A flexible conduit crosses above the passage of an air shower and has to be held under its roof at four places.

- Roof: underside of 1 mm painted steel sheet, taken as z = 0. The hanger is joined to it before painting, and no hole may go through.
- The conduit is 23 in diameter. Its axis passes 135 to 165 below the roof, at a different height at each place.
- It sits in a bought clip, 12 wide, whose M5 hole lies 20 above the conduit's axis. The clip bolts to an upright face.
- Load about 10 N each, no motion.
- One pattern for all four places; 480 a year.
- Filtered indoor air, 5 to 40 °C.

The clip holes fall between 115 and 145 below the roof, so one hanger serves all four places only if its hole is a slot. I cut it 5.5 wide and 45 long. An M5 bolt can then sit anywhere from about 112 to 151 down.

The rest is an angle of 1.5 mm DC01, 20 wide. The leg is 160 long and leaves 6 mm of metal under the slot. The foot is 40 long and lies flat on the roof sheet, with room for spot welds and no hole through it.

With 10 N hanging on it, strength is no question. Sideways the leg is weak: a pull of little more than 10 N on the conduit can bend it, which I accept because nobody has cause to pull there. Laser and one fold make it, and it is powder-coated together with the roof.

The model, in CadQuery:

```python
"""Conduit hanger. Its foot (z = 0) is spot-welded under the roof; the slot takes a clip at any height."""

import cadquery as cq

THICK_SHEET = 1.5
FLANGE = 20
HANGER_W = 20
HANGER_L = 160
HANGER_SLOT = 45
CLEAR = {3: 3.4, 4: 4.5, 5: 5.5, 6: 6.6, 8: 9, 10: 11}

piece = (
    cq.Workplane("YZ")
    .polyline([
        (2 * FLANGE, 0),
        (0, 0),
        (0, -HANGER_L),
        (THICK_SHEET, -HANGER_L),
        (THICK_SHEET, -THICK_SHEET),
        (2 * FLANGE, -THICK_SHEET),
    ])
    .close()
    .extrude(HANGER_W / 2, both=True)
)

# inside and outside of the bend
piece = piece.edges(cq.selectors.NearestToPointSelector((0, THICK_SHEET, -THICK_SHEET))).fillet(THICK_SHEET)
piece = piece.edges("|X and <Y and >Z").fillet(2 * THICK_SHEET)

slot = (
    cq.Workplane("XZ", origin=(0, 0, HANGER_SLOT / 2 + 6 - HANGER_L))
    .slot2D(HANGER_SLOT, CLEAR[5], 90)
    .extrude(2 * THICK_SHEET, both=True)
)

result = piece.cut(slot)
```
